Our backing pump's first stage needs sliding vanes, two to a pump, so 3,000 a year. Each one slides in a rotor slot and seals against an iron bore.

The rotor is 41.92 mm across and turns at 2,800 rpm. Its slots are 5 mm wide, with their floors 7.7 mm from the shaft axis. The bore is 47 mm across and 20 mm long between flat end plates, with its centre 2.5 mm off the shaft axis. The vane's tip therefore runs between 21 and 26 mm from that axis. Leave 0.03 mm at each end plate and at each side of the slot.

One spring, 2.8 mm across, passes through the rotor at mid-length and pushes both vanes outward with about 2.6 N. It needs a 5 mm deep seat in each.

Up to 1 bar acts across the part that stands out of the slot. Everything runs in mineral oil near 70 °C.

A vane rubs on the bore at every turn, so it should be light. Right out, its centre is 19.5 mm from the shaft axis, and the bore is already driving it back inward, which adds the 2.5 mm offset. A 1.6 g laminate vane then presses with 0.0016 × (0.0195 + 0.0025) × 293² = 3.0 N, besides the spring's push. In steel that would be about 18 N, and the bore would wear faster. Phenolic laminate also slides well on oiled iron. It is milled from sheet.

The vane is 13 mm long. Pushed right in, its heel stays 21 − 13 − 7.7 = 0.3 mm off the slot's floor. Right out, 5 mm is exposed and 8 mm is still guided. Air pressure on the exposed part is about 10 N, or 0.3 MPa in bending at the slot's mouth.

The tip is a full half round of 2.47 mm radius, because the bore leans up to 7° either way against the vane as it turns. Thickness is 4.94 mm and width 19.94 mm, for the clearances asked. A 3 mm hole in the heel takes the spring.

The part in build123d (millimetres):

```python
"""Long vane. The origin is not on the shaft axis but mid-thickness at the heel, in the face of one end plate; y runs to the tip, z along the shaft."""

from build123d import *

BACK = (0, 1, 0)
VANE_T = 5
VANE_L = 13
END_PLAY = 0.03
HIGH_L = 20
SPRING_SEAT = 5
SPRING_HOLE = 3
TONGUE_T = VANE_T - 0.06


def rod(start, direction, d, length, mode=Mode.ADD):
    add(Solid.make_cylinder(d / 2, length, Plane(start, z_dir=direction)), mode=mode)


def drill(places, direction, d, depth):
    for place in places:
        rod(place, direction, d, depth, Mode.SUBTRACT)


length = HIGH_L

with BuildPart() as vane:
    with BuildSketch(Plane.XY.offset(END_PLAY)):
        SlotOverall(2 * VANE_L, TONGUE_T, rotation=90)
        split(bisect_by=Plane.ZX)
    extrude(amount=length - 2 * END_PLAY)
    drill([(0, 0, length / 2)], BACK, SPRING_HOLE, SPRING_SEAT)

result = vane.part
```
